Inside the scrubbing roller of a pool cleaner is a core that carries a soft finned skin and joins the two end caps. Design that core; we build 20,000 robots a year.

Take mid-length as zero. The caps' shoulders stand at ±120 mm. Each cap grips the core's outside at 50 mm and has a 44 mm spigot inside it. One 4 mm pin a side, at ±107 mm, keys the cap. The skin is 50 mm inside and snaps on with eight prongs, at ±38.7 and ±90.3 mm, in two rows at 108° and 140° round from the pins. A prong's neck is 6.5 mm across and 3 mm long, and its head must catch behind the wall.

One end is driven, with up to 1.8 N m if the roller jams. Out of the water, the robot's full 60 N may rest on the middle. The core floods with chlorinated water.

A plain tube is all this needs, and 50 mm PVC pressure pipe comes at the right outside diameter. I saw it to 240 mm and drill it in a jig. A 240 mm moulding would need a long core and draft, and would lose the parallel outside that caps and skin rely on.

The 2.4 mm wall leaves a 45.2 mm bore, which clears the spigots, and lets the prongs' 3 mm necks pass with 0.6 mm to spare along the tube and 0.3 mm across it, where the wall curves toward the heads. Bending under 60 N is 60 × 240 / 4 over 4,080 mm³, or 0.9 MPa. The pin holes at the driven end work hardest. Each pin sits 0.2 mm below the surface, clear of the skin, and has a 0.4 mm chamfer, so it bears on only 1.8 mm of the wall. The spigot pushes at 22 mm, so on a single pin 1.8 N m would be 82 N, on 4 × 1.8 mm, or 11 MPa. That push comes 1.5 mm inside the middle of those 1.8 mm and tilts the pin, which would add 6 × 82 × 1.5 / (4 × 1.8²), or 57 MPa: 68 MPa in all. PVC yields at about 50 MPa, so with one pin a jam would crush the edge of the hole. Two pins, opposite each other, halve the load, to about 34 MPa. If one touches first, the edge of its hole gives a little until the other bears too. PVC takes the bending easily and doesn't mind chlorine.

Eight 6.5 mm holes take the prongs and four 4 mm holes the pins, all drilled square to the surface. The second pin at each end needs a slot in the cap's spigot, 4.2 mm wide like the first and opposite it, which I ask of the cap's designer. Both ends are drilled and pinned alike, so that the core still fits either way round.

CAD program (FreeCAD, mm):

```python
"""Brush tube."""

import math
import FreeCAD as App
import Part
from FreeCAD import Vector

WALL = 2.5  # of the caps' end discs, between outer face and shoulder
SIDES = (-1, 1)
TAB_PITCH = 25.8
TUBE_D = 50
TUBE_WALL = 2.4
PRONG_TURN = 140
PRONG_PLACES = [k * TAB_PITCH for k in (-3.5, -1.5, 1.5, 3.5)]
PRONG_D = 6.5
PRONG_EDGE = 16
SKIN_SEAM = PRONG_TURN - PRONG_EDGE
PRONGS = [(SKIN_SEAM + s * PRONG_EDGE, z) for s in SIDES for z in PRONG_PLACES]
PIN_D = 4
PIN_X = 107
PIN_TURNS = (0, 180)  # two pins an end share the drive; one alone would crush its hole in a jam
CAP_X = 122.5
TUBE_L = 2 * (CAP_X - WALL)


def rod(d, start, end):
    return Part.makeCylinder(d / 2, abs(end - start), Vector(0, 0, min(start, end)))


def polar(radius, degrees):
    return radius * math.cos(math.radians(degrees)), radius * math.sin(math.radians(degrees))


def wall_drill(d, turn, z):
    """A radial cylinder that passes through one wall of the brush's tube."""
    start = Vector(*polar(TUBE_D / 2 - 2 * TUBE_WALL, turn), z)
    return Part.makeCylinder(d / 2, 3 * TUBE_WALL, start, Vector(*polar(1, turn), 0))


tube = rod(TUBE_D, -TUBE_L / 2, TUBE_L / 2)
tube = tube.cut(rod(TUBE_D - 2 * TUBE_WALL, -TUBE_L / 2, TUBE_L / 2))
tube = tube.cut([wall_drill(PRONG_D, turn, z) for turn, z in PRONGS])
tube = tube.cut([wall_drill(PIN_D, turn, s * PIN_X) for turn in PIN_TURNS for s in SIDES])

result = tube
Part.show(result)
```
